The rear of a robot's elbow housing is open, and a 5.6 mm cable bundle makes its turn there before entering the forearm's axis. Please close it with a removable cover. The datum is that axis on the rear face. The housing's outline is 110 mm wide and 107 mm high with 16 mm corners; its top and bottom fall away by 1.5° from the middle to each side. M4 threads 9 mm deep lie at (−42, 38) and (42, −38), width first and counted to the left as seen from behind. The bundle reaches 33 mm behind the face and stays within 43 mm of the axis, and within 37 mm from 25 mm deep on; it must not rub. The cover moves with the elbow in a dry hall and carries nothing. Yearly need: 500.

The bundle needs 33 mm of depth, but not out to the corners. So the cover starts at the full housing outline and closes in like a tail, 49 mm long, to an end about 52 by 49 mm. That leaves clear space behind the bend, and less of a corner to strike things when the elbow swings.

The shape changes along its whole length, which suits injection-moulded ABS. The sections only get smaller away from the rim, so it leaves a plain two-part mould. The wall is about 2.5 mm.

Two screws on a diagonal hold it, enough for a part without load. Their heads lie in 8.5 mm scallops over 3 mm floors. The scallops open outward, so a key goes straight in and no thin wall is left beside them.

The model, in build123d:

```python
"""J4 cover. J4 is the forearm's axis; it meets the housing's rear face, the brief's datum, at (-60, 0, 90).
Width runs along +Y and height along +Z, and the cover runs out toward -X."""

from math import cos, radians, sin, tan
from build123d import *

X, Y, Z, O = Vector(1, 0, 0), Vector(0, 1, 0), Vector(0, 0, 1), Vector(0, 0, 0)
CUT = Mode.SUBTRACT
CLEARANCE = {3: 3.4, 4: 4.5, 5: 5.5, 6: 6.6, 8: 9, 10: 11}  # ISO 273
COVER_WALL = 2.5
MOULD_DRAFT, WELL_WALL, WELL_FLOOR, WELL = 1, 2, 3, {3: 6.5, 4: 8.5}  # mouldings: degrees, and the wells in which their screw heads lie
J4_UP = 90
ELBOW_BACK = -60
ELBOW_WIDTH = 110
ELBOW_HEIGHT = 107
ELBOW_CORNER = 16
TAIL = [(0, 0, 0), (13, 1.5, 10), (25, 4.5, 20), (36, 10, 35), (44, 18, 55), (49, 29, 75)]  # rear cover: length, inset, slope
TAIL_SCREWS = [Vector(ELBOW_BACK, -42, J4_UP + 38), Vector(ELBOW_BACK, 42, J4_UP - 38)]


def facing(at, out):
    """The plane at this point that looks along out. Its x is +X, or +Y where it looks along X."""
    return Plane(Vector(at), Y if abs(out.X) > 0.9 else X - out * out.X, out)


def places(at, out):
    return [facing(p, out).location for p in (at if isinstance(at, list) else [at])]


def outline(points, radius=0):
    """A polygon, its corners rounded."""
    area = sum(a[0] * b[1] - a[1] * b[0] for a, b in zip(points, [*points[1:], points[0]]))
    with BuildSketch() as sketch:
        Polygon(*(points if area > 0 else points[::-1]), align=None)
        if radius:
            fillet(sketch.vertices(), radius)
    return sketch.sketch


def slot(a, b, width):
    with BuildSketch() as sketch:
        SlotCenterPoint(((a[0] + b[0]) / 2, (a[1] + b[1]) / 2), b, width)
    return sketch.sketch


def turned(profile, at=O, out=Z, mode=Mode.ADD):
    """A profile of (radius, height) revolved about out, at one point or at several."""
    with BuildPart() as shape:
        revolve(Plane.XZ * outline(profile), Axis.Z)
    with Locations(*places(at, out)):
        add(shape.part, mode=mode)


def boss(at, out, d, start, end, mode=Mode.ADD):
    turned([(0, start), (d / 2, start), (d / 2, end), (0, end)], at, out, mode)


def drilled(at, out, d, depth):
    boss(at, out, d, -depth, 0, CUT)


def wells(screws, out, m, height, inside=False):
    """Drafted wells for the heads of a moulded cover's screws; one that is given a way runs out along it.
    Inside, they are taken from the cover's room, and leave their walls, rounded into the skin."""
    width, start = (WELL[m] + 2 * WELL_WALL, -1) if inside else (WELL[m], WELL_FLOOR)
    for at, way in screws:
        plane = Plane(at + out * start, way, out) if way else facing(at + out * start, out)
        with BuildSketch(plane, mode=Mode.PRIVATE) as mouth:
            add(slot((0, 0), (20, 0), width)) if way else Circle(width / 2)
        extrude(mouth.sketch, height, out, taper=-MOULD_DRAFT, mode=CUT)
        if inside:
            fillet([e for e in edges(Select.NEW) if (e.center() - at).dot(out) > 0.01], WELL_WALL / 2)


def elbow_section(inset=0, corner=None):
    """Across the elbow housing, in y and z. Top and bottom fall away from the middle to each side."""
    w, h = ELBOW_WIDTH / 2 - inset, ELBOW_HEIGHT / 2 - inset
    low = h - w * tan(radians(1.5))
    with BuildSketch() as sketch:
        with Locations((0, J4_UP)):
            Polygon((0, -h), (w, -low), (w, low), (0, h), (-w, low), (-w, -low), align=None)
        fillet([v for v in sketch.vertices() if abs(v.X) > 1], corner or ELBOW_CORNER - inset)
    return sketch.sketch


length, scallops = TAIL[-1][0], [(at, Vector(0, at.Y, at.Z - J4_UP)) for at in TAIL_SCREWS]
with BuildPart() as p:
    for wall, mode in ((0, Mode.ADD), (COVER_WALL, CUT)):
        rows = [(x - wall * sin(radians(slope)), inset + wall * cos(radians(slope)), inset / 4) for x, inset, slope in TAIL]
        with BuildPart(mode=mode):
            loft([(Plane.YZ.offset(ELBOW_BACK - x) * Pos(0, -drop) * elbow_section(inset, ELBOW_CORNER + drop - wall)).face() for x, inset, drop in rows])
            wells(scallops, -X, 4, length, inside=mode == CUT)
    drilled(TAIL_SCREWS, X, CLEARANCE[4], WELL_FLOOR)

result = p.part
```
